Gloved fingers turn this knob on top of a shock's reservoir arm to set the compression damping, with five clicks to each turn. It fits on a 4.58 mm knurled stem, 8 mm long, whose slotted end is needed only during assembly and should then be covered from dirt and water. The flat top of the arm below is 20 mm across and lies 0.6 mm under the knob when the adjuster is shut, 1.6 mm when open. A sprung 5 mm ball rises from it, 7 mm from the stem's axis. 400 are needed each year.

Since the stem's slot is finished with once the knob is on, I close the knob's top. The blind 4.5 mm bore is pressed over the 4.58 mm knurl and leaves 4.5 mm of metal above it.

A 20 mm flange matches the arm's top and shelters the click ball. Five dimples, 3.2 mm across and 1 mm deep, lie at 7 mm radius underneath. The ball drops 0.58 mm into each and rests on its edge.

Above the flange the grip is 18 mm across, and the whole knob is 12.5 mm high. Ten flutes, 0.7 mm deep, give gloves a hold; they start above the 2 mm flange, so they don't break into the dimples. It is turned and milled from 6061, then anodised gold.

CAD program (CadQuery, mm):

```python
"""Compression knob."""

import cadquery as cq

DOME_TOP_D = 20
COMPRESSION_CLICKS = (5, 5, 10)
KNOB_D, KNOB_H, KNOB_FLANGE, FLUTES, FLUTE_D, FLUTE_DEPTH = 18, 12.5, 2, 10, 6, 0.7
KNOB_BORE = 4.5
KNOB_SEAT = 8
KNOB_CLICK_R = 7
CLICK_D = 3.2
DIMPLE = 1

# Half section as (radius, z), chamfers included
profile = [
    (KNOB_BORE / 2 + 0.3, 0),
    (DOME_TOP_D / 2 - 0.3, 0),
    (DOME_TOP_D / 2, 0.3),
    (DOME_TOP_D / 2, KNOB_FLANGE - 1),
    (KNOB_D / 2, KNOB_FLANGE),
    (KNOB_D / 2, KNOB_H - 1),
    (KNOB_D / 2 - 1, KNOB_H),
    (0, KNOB_H),
    (0, KNOB_SEAT),
    (KNOB_BORE / 2, KNOB_SEAT),
    (KNOB_BORE / 2, 0.3),
]
knob = cq.Workplane("XZ").polyline(profile).close().revolve(360, (0, 0, 0), (0, 1, 0))

flutes = (
    cq.Workplane("XY", origin=(0, 0, KNOB_FLANGE))
    .polarArray((KNOB_D + FLUTE_D) / 2 - FLUTE_DEPTH, 0, 360, FLUTES)
    .circle(FLUTE_D / 2)
    .extrude(KNOB_H)
)
dimples = (
    cq.Workplane("XY")
    .polarArray(KNOB_CLICK_R, 90, 360, COMPRESSION_CLICKS[0])
    .circle(CLICK_D / 2)
    .extrude(DIMPLE)
)

result = knob.cut(flutes).cut(dimples)
```
